Background: a beam that takes a lifting rope lies across two round rails. Under each rail, this part holds the beam down and keeps it from sliding along.

All sizes are from the rail's axis.

- The rail is a glass-epoxy tube, 31.75 mm across with a 2.5 mm wall. It has a 3 mm hole in its underside, below the middle of the beam.
- The beam is 20 mm thick along the rail. It rests on the rail's upper half and ends 0.5 mm above the axis, with two M5 threads 23 mm either side of it.
- In a snatch, each end of the beam is pulled 790 N along the rail and about 200 N upward. The rope pulls at the beam's upper edge, about 50 mm above the axis.
- The tube must be gripped, but not crushed.

Four a year, for use in sea water at 600 bar and on deck.

The cap mirrors the beam's seat: a half round of 31.75 mm in a block 60 mm wide and as thick as the beam, 20 mm. It ends 0.5 mm below the axis, so a gap of 1 mm stays open and the screws grip the rail.

Friction on a wet tube is no safe hold against 790 N. So a 3 mm spring pin goes up through the cap into the rail's hole. Under the rail the cap is 14 mm deep, which gives the pin a mean bearing pressure of 790 / (3 × 14) = 19 MPa. As the pin is loaded at its end, the cap's edge sees several times that, and the rail's wall 790 / (3 × 2.5) = 105 MPa, so friction still has to take a share.

The same depth carries the upward pull and, far more, the beam's tipping. The rope pulls 50 mm above the axis, and the beam tips over its lower edge, 10 mm from the screws, which together take 790 × 50 / 10 + 200 = 4150 N. Between screws 46 mm apart that gives about 84 MPa in bending at the pin's hole, and acetal yields at about 65 MPa. Acetal is softer than the tube, spares its surface and machines cleanly, but a cap made of it won't safely hold a snatch. The cap must be made of 20 mm glass laminate, which bears over 200 MPa along its layers; its shape stays.

Two 5.5 mm holes pass the M5 screws from below. The block is routed from plate and then drilled.

The part in build123d (millimetres):

```python
"""Beam cap."""

from typing import NamedTuple
from build123d import *

INCH = 25.4
UP = (0, 0, 1)
SIDES = (-1, 1)
HANGING = (Align.CENTER, Align.CENTER, Align.MAX)
CLEARANCE = {3: 3.4, 4: 4.5, 5: 5.5, 6: 6.6, 8: 9}


class Bore(NamedTuple):
    """A drilled hole, with its thread, countersink or counterbore."""
    d: float
    depth: float
    tap: float = 0
    tap_depth: float = 0
    pitch: float = 0
    sink: float = 0
    seat: float = 0
    seat_depth: float = 0
    reamed: bool = False


def clear(thread, depth, **more):
    return Bore(CLEARANCE[thread], depth, **more)


def frame(at, z=UP, x=None):
    return Plane(origin=at, z_dir=z, x_dir=x).location


TUBE_D = 1.25 * INCH
TUBE_R = TUBE_D / 2
BEAM_T = 20
BEAM_END = 30
BEAM_SLIT = 1
BEAM_CAP_H = 30
BEAM_SCREW_Y = 23
BEAM_PIN = 3
BEAM_CAP_HOLES = [((BEAM_T / 2, t * BEAM_SCREW_Y, -BEAM_CAP_H), UP, clear(5, BEAM_CAP_H + 1)) for t in SIDES]
BEAM_PIN_HOLE = [((BEAM_T / 2, 0, -BEAM_CAP_H), UP, Bore(BEAM_PIN, BEAM_CAP_H - TUBE_R + 1))]


def drill(holes):
    """Cuts holes into the part that is being built; threads stand at their major diameter."""
    for at, along, bore in holes:
        with Locations(frame(at, -Vector(along))):
            for d, depth in ((bore.d, bore.depth), (bore.tap, bore.tap_depth), (bore.seat, bore.seat_depth)):
                if d:
                    Cylinder(d / 2, depth, align=HANGING, mode=Mode.SUBTRACT)
            if bore.sink:
                Cone(0, bore.sink / 2, bore.sink / 2, align=HANGING, mode=Mode.SUBTRACT)


with BuildPart() as cap:
    with BuildSketch(Plane.YZ):
        with Locations((0, -BEAM_SLIT / 2)):
            Rectangle(2 * BEAM_END, BEAM_CAP_H - BEAM_SLIT / 2, align=(Align.CENTER, Align.MAX))
        Circle(TUBE_R, mode=Mode.SUBTRACT)
    extrude(amount=BEAM_T)
    drill([*BEAM_CAP_HOLES, *BEAM_PIN_HOLE])

result = cap.part
```
